We need an upright that ties the floor plate of a mobile robot's round base to the blocks above it, and carries the outer cover. Four per robot, 800 a year.

Measure radii from the robot's axis and heights from the floor plate's top face.
- Floor plate: 6.6 mm holes at radii 199 and 227.
- Upper block: underside at 171, countersunk 6.6 mm holes at radii 196 and 216.
- Cover: inner face at radius 246, held by M4 screws at heights 75 and 159. Between heights 30 and 50 a light groove brings it in to 241.6.
- A steel ring on the floor plate, 24 high, has an inner radius of 241.9.

When someone shoves the robot's head, each upright sees up to 400 N up or down and 28 N across its plane. Indoor use, in the disinfectant mist that the robot spreads; the base is open below, round wheels and castors.

Four screws enter from below and above and two from outside, so a flat plate on edge, tapped round its rim, does the whole job. I mill it from 12 mm 6061 plate, which leaves 3 mm of metal on each side of an M6 thread.

The outer edge stands at radius 240 up to height 58, clear of both ring and light groove. It then slopes out to 245.9, where the cover's screws pull up against it.

A 26 x 110 window with 10 mm corners saves weight. It leaves legs of 10 and 18 mm at its lower part: 400 N on 28 x 12 mm is 1.2 MPa, and 28 N across bends them to about 3.6 MPa. Strength is no issue; the screws set the size.

The M6 threads are 13 deep. With drill point they end 13 mm short of the window. The M4 threads are 11 deep.

Mist gets into the base, and many disinfectants pit bare 6061, soonest round stainless screws. The upright has no finish so far: it must be clear anodised, 10 µm thick, which the threads still allow.

The model, in CadQuery:

```python
"""Frame rib."""

import math
import cadquery as cq

PITCH = {3: 0.5, 4: 0.7, 5: 0.8, 6: 1.0, 12: 1.5, 20: 1.5}
SHELL_SCREW_Z = (107, 191)
BOTTOM_Z = 26
BOTTOM_T = 6
FLOOR_Z = BOTTOM_Z + BOTTOM_T
HOOP_R = 245.9
RIB_T = 12
RIB_IN = 186
RIB_FOOT = 240
RIB_STEP = 58
RIB_FOOT_SCREWS, RIB_TOP_SCREWS, RIB_WINDOW, RIB_WINDOW_R = (199, 227), (196, 216), (209, 85.5, 26, 110), 10
BLOCK_Z = 203
RIB_H = BLOCK_Z - FLOOR_Z


def point_of(d):
    return d / 2 / math.tan(math.radians(59))


def core_depth(d, depth):
    return depth + 3 * PITCH[d]


def tapped(d, depth):
    """A blind tapped hole below z = 0."""
    core, end = (d - PITCH[d]) / 2, core_depth(d, depth)
    profile = [(0, 1), (d / 2, 1), (d / 2, -depth), (core, -depth), (core, -end), (0, -end - point_of(2 * core))]
    return cq.Workplane("XZ").polyline(profile).close().revolve(360, (0, 0), (0, 1))


RIB_OUTLINE = [(RIB_IN, 0), (RIB_FOOT, 0), (RIB_FOOT, RIB_STEP), (HOOP_R, RIB_STEP + 8), (HOOP_R, RIB_H), (RIB_IN, RIB_H)]
RIB_THREADS = {(6, 13): [cq.Location((r, 0, 0), (1, 0, 0), 90) for r in RIB_FOOT_SCREWS]
                        + [cq.Location((r, RIB_H, 0), (1, 0, 0), -90) for r in RIB_TOP_SCREWS],
               (4, 11): [cq.Location((HOOP_R, z - FLOOR_Z, 0), (0, 1, 0), 90) for z in SHELL_SCREW_Z]}


def make_frame_rib():
    """Lies flat: x is the radius, y the height above the bottom plate. The step clears the light groove."""
    x, y, width, height = RIB_WINDOW
    window = cq.Workplane("XY").box(width, height, RIB_T).edges("|Z").fillet(RIB_WINDOW_R).translate((x, y, 0))
    rib = (
        cq.Workplane("XY")
        .polyline(RIB_OUTLINE).close()
        .extrude(RIB_T / 2, both=True)
        .edges("|Z").edges(cq.selectors.NearestToPointSelector((RIB_FOOT, RIB_STEP, 0)))
        .fillet(RIB_WINDOW_R)
        .cut(window)
    )
    for size, places in RIB_THREADS.items():
        tool = tapped(*size).val()
        for place in places:
            rib = rib.cut(cq.Workplane(obj=tool.moved(place)))
    return rib


result = make_frame_rib()
```
